Air at up to 7 bar on either side drives this piston 18 mm up and down a 63.5 mm bore in a gripper made 400 times a year. Measured from the cylinder floor, the cap's face is at 26.9 mm and the bore begins to widen at 23.5 mm, beyond which no seal may go; the stroke is stopped elsewhere, so the piston should touch neither end. The rod's spigot, 14.47 mm across and 2.5 mm long, ends 2.9 mm above the floor at the lowest position and is held by an M8 button-head screw with a 14 mm head, sealed by an 8 x 1.5 mm O-ring; the head, 4.4 mm high, has a recess in the middle of the cap's face, 20 mm across and 4.5 mm deep; the bore is sealed by one of 58.42 x 2.62 mm.

Of the 26.9 mm, the stroke leaves 8.9 mm. The piston is 8 mm thick and stays 0.4 mm off the floor and 0.5 mm off the cap. The screw's head enters the cap's recess and stays 0.6 mm off its bottom.

The seal groove sits low, 1.7 to 5.0 mm from the rod side. At the top of the stroke it ends at 23.4 mm, just short of where the bore widens. Its 58.9 mm root squeezes the 2.62 mm cord by 12%, which suits a sliding ring. The rim has 0.125 mm of clearance all round.

The screw's head bears only on the ring outside its 11.7 mm seal recess, about 46 mm². A tightening force of 10 kN presses there with some 215 MPa, so the material is 7075-T6: 6061-T6 yields near 275 MPa and would leave little margin.

The part is turned from bar. Rim, groove and the 14.5 mm socket are cut in one chucking, so the piston runs true on its rod.

The model, in CadQuery:

```python
"""Piston: z = 0 is its rod side, 0.4 above the cylinder floor at the lowest position."""

import cadquery as cq

EDGE = 0.4  # edge break
PISTON_D = 63.25
PISTON_T = 8
PISTON_EDGE = 0.5
PISTON_GLAND_D, PISTON_GLAND_W, PISTON_LAND = 58.9, 3.3, 1.7
PISTON_HOLE_D, SOCKET_D, SOCKET_DEPTH = 8.2, 14.5, 2.5
SCREW_GLAND_D, SCREW_GLAND_H = 11.7, 1.2

gland = (
    cq.Workplane("XY")
    .workplane(offset=PISTON_LAND)
    .circle(PISTON_D / 2)
    .circle(PISTON_GLAND_D / 2)
    .extrude(PISTON_GLAND_W)
)

piston = (
    cq.Workplane("XY")
    .circle(PISTON_D / 2)
    .extrude(PISTON_T)
    .edges("%CIRCLE")
    .chamfer(PISTON_EDGE)
    .cut(gland)
    .faces(">Z")
    .workplane(origin=(0, 0, PISTON_T))
    .cboreHole(PISTON_HOLE_D, SCREW_GLAND_D, SCREW_GLAND_H)
    .faces("<Z")
    .workplane(origin=(0, 0, 0))
    .hole(SOCKET_D, SOCKET_DEPTH)
    .faces("<Z")
    .edges(cq.selectors.RadiusNthSelector(0))
    .chamfer(EDGE)
)

result = piston
```
